We need a wheel for a bought 1.9-inch crawler tyre, 106 mm across, on a 4.2 kg rover. The tyre's beads seat on 48 mm and are glued.

Axial sizes count outward from the tyre's middle. The beads' outer faces lie at ±18.4 mm. The drive hub is a hexagon, 12 mm across flats, whose outer face is at 9 mm and which reaches 6 mm inward. Behind it a fixed bearing housing comes out to 2.7 mm, and the wheel must turn clear of it. The shaft passes on as an M4 stud and ends at 19.5 mm. The lock nut has a 9.5 mm flange, is 5 mm high, and is turned with a socket.

When the wheel wedges between stones, the hub puts 4.1 N m through it. Mud packs into everything. Twenty a year.

The hexagon's pressure settles whether plastic will do. The seat grips 5 mm of the hub. At 4.1 N m, with half of each flat bearing, the mean pressure is about 23 N/mm². Sintered PA12 takes that, so no metal insert is needed, and open spokes cost nothing extra to print.

The seat is 12.3 mm across flats, which lets a printed hole slide on. A 4 mm web in front of it is clamped by the nut, in a 10.5 mm recess.

Five forked spokes join hub and barrel. The torque bends them most at the hub, so they are nearly 8 mm deep there and 5 mm at the barrel, with blended corners at both ends. Mud can fall out between them.

The barrel is 1.5 mm thick under the beads. Lips 53 mm across and 1.6 mm thick hold the tyre sideways, which makes the rim 40 mm wide.

The model, in CadQuery:

```python
"""Rim."""

import math
import cadquery as cq

BEAD_D, RIM_LIP_D, RIM_BORE, RIM_W, RIM_LIP = 48, 53, 45, 40, 1.6  # 1.9 inch bead
SPOKES, SPOKE_BACK, SPOKE_BLEND = 5, (8.5, 13), 0.8  # the spokes' backs, at the hub and at the barrel: so deep, they bear a wedged wheel's 4.1 N m
SPOKE_WINDOWS = ((4.5, (13.5, 22.5), 18, 2.8), (9.5, (17, 6.3), 12, 0.4))
HUB_D, HUB_FACE, HUB_WEB = 18, 9, 4  # the hexagon's seat lies 9 outboard of the tyre's middle
HEX_AF, HEX_L = 12, 6  # 12 mm wheel hexagon
NUT_FLANGE = (9.5, 0.8)
PRINT_PLAY = 0.3


def polar(radius, degrees):
    return radius * math.cos(math.radians(degrees)), radius * math.sin(math.radians(degrees))


def spin(profile):
    """Revolves (radius, z) corners about z."""
    return cq.Workplane("XZ").polyline(profile).close().revolve(360, (0, 0), (0, 1))


def spoke_window(tip, flank_at, foot, blend):
    """An opening in the rim's web, about +x."""
    bore = RIM_BORE / 2 - PRINT_PLAY
    return (
        cq.Sketch()
        .arc((tip, 0), polar(flank_at[0], -flank_at[1]), polar(bore, -foot))
        .arc(polar(bore, -foot), (bore, 0), polar(bore, foot))
        .arc(polar(bore, foot), polar(flank_at[0], flank_at[1]), (tip, 0))
        .assemble()
        .vertices(">X")
        .fillet(SPOKE_BLEND)
        .reset()
        .vertices("<X")
        .fillet(blend)
        .reset()
    )


half, bore, face = RIM_W / 2, RIM_BORE / 2, RIM_W / 2 - 2
rim = spin([(0, SPOKE_BACK[0]), (HUB_D / 2, SPOKE_BACK[0]), (bore + 0.5, SPOKE_BACK[1]), (bore + 0.5, face), (7, face - 2), (0, face - 2)])  # the web is dished
for window, turn in zip(SPOKE_WINDOWS, (180 / SPOKES, 0)):
    opening = cq.Workplane("XY").placeSketch(spoke_window(*window)).extrude(half)
    for i in range(SPOKES):
        rim = rim.cut(opening.rotate((0, 0, 0), (0, 0, 1), turn + i * 360 / SPOKES))

lip = [(bore + 1, half), (RIM_LIP_D / 2, half), (RIM_LIP_D / 2, half - RIM_LIP), (BEAD_D / 2, half - RIM_LIP)]
rim = rim.union(spin([(bore, half - 1), *lip, *((r, -z) for r, z in lip[::-1]), (bore, 1 - half)]))
rim = rim.union(spin([(0, HUB_FACE - HEX_L + 1), (HUB_D / 2, HUB_FACE - HEX_L + 1), (HUB_D / 2, HUB_FACE + 0.5), (7, HUB_FACE + HUB_WEB), (0, HUB_FACE + HUB_WEB)]))

hexagon = (
    cq.Workplane("XY", origin=(0, 0, HUB_FACE - HEX_L))
    .polygon(6, (HEX_AF + PRINT_PLAY) / math.cos(math.radians(30)))
    .extrude(HEX_L)
    .rotate((0, 0, 0), (0, 0, 1), 30)
)
nut_room = cq.Workplane("XY", origin=(0, 0, HUB_FACE + HUB_WEB)).circle((NUT_FLANGE[0] + 1) / 2).extrude(half)  # room for the nut and its socket
axle_hole = cq.Workplane("XY").circle(4.4 / 2).extrude(half)

result = rim.cut(hexagon).cut(nut_room).cut(axle_hole)
```
